- Carries the standing floor of a one-person air shower. Sizes in mm; datum is the base plate's top face under the middle of the passage, x across the passage, y along the walking direction.
- Below: the flat base plate, at z 0.
- Above: a loose 1.5 floor sheet, whose underside is at z 48.5.
- Seven bearers lie along x, centred at y 0, ±120, ±240 and ±360.
- The floor sheet has a skirt down to the base plate. Its inner faces are at x ±411.5 and y ±426.5, and nothing may touch them.
- Load: a 150 kg person, 1500 N, who may stand on one bearer. Shoes point along y.
- The space is dry and sealed with silicone from above.
- 300 cabins a year, so 2100 bearers.

A bearer has to hold a thin sheet 48.5 mm above the base and take a whole person. A top-hat section does this from one strip: 1.5 mm DC01, laser cut and folded, with no die to pay for at 2100 a year.

The crown is 60 mm wide. At 120 pitch that leaves gaps of 60, so a shoe lying across the bearers always finds a crown. The 15 mm brims give room for spot welds to the base plate, and 30 mm stays free between neighbours.

If the base gave no help between the ends, 1500 N x 780/4 = 292 N m on a section modulus of about 3500 mm³ would be 83 MPa. The softest DC01 yields at about 140.

The length of 780 stops 21.5 short of the floor's skirt at each end. Powder coat, applied after welding, is enough in a dry, sealed space.

The part in build123d (millimetres):

```python
"""Tread bearer."""

from build123d import *

PASSAGE = 800
BASE = 25
FLOOR = 75
T = 1.2
T_FLOOR = 1.5
HAT_CROWN = 60
BRIM = 15
BEARER_LENGTH = PASSAGE - 20


def bent(points, t=T, radii=None):
    """Section of a folded sheet. The metal lies left of the line; each inside radius is t, or is taken from radii."""
    line = [Vector(p) for p in points]
    ways = [(b - a).normalized() for a, b in zip(line, line[1:])]
    lefts = [Vector(-w.Y, w.X) for w in ways]
    other = [p + (a + b) * (t / (1 + a.dot(b))) for p, a, b in zip(line, lefts[:1] + lefts, lefts + lefts[-1:])]
    with BuildSketch() as section:
        Polygon(*line, *reversed(other), align=None)
        for k, r in enumerate(radii or [t] * (len(line) - 2), 1):
            inner, outer = (other[k], line[k]) if ways[k - 1].cross(ways[k]).Z > 0 else (line[k], other[k])
            fillet(section.vertices().sort_by_distance(inner)[0], r)
            fillet(section.vertices().sort_by_distance(outer)[0], r + t)
    return section.sketch


def hat(crown, height, t=T):
    half = crown / 2 - t
    return bent([(-crown / 2 - BRIM, 0), (-half, 0), (-half, height - t), (half, height - t), (half, 0), (crown / 2 + BRIM, 0)], t)


length = BEARER_LENGTH
crown = HAT_CROWN
height = FLOOR - BASE - T_FLOOR
t = T_FLOOR

with BuildPart() as part:
    extrude(Plane.YZ * hat(crown, height, t), length / 2, both=True)

result = part.part
```
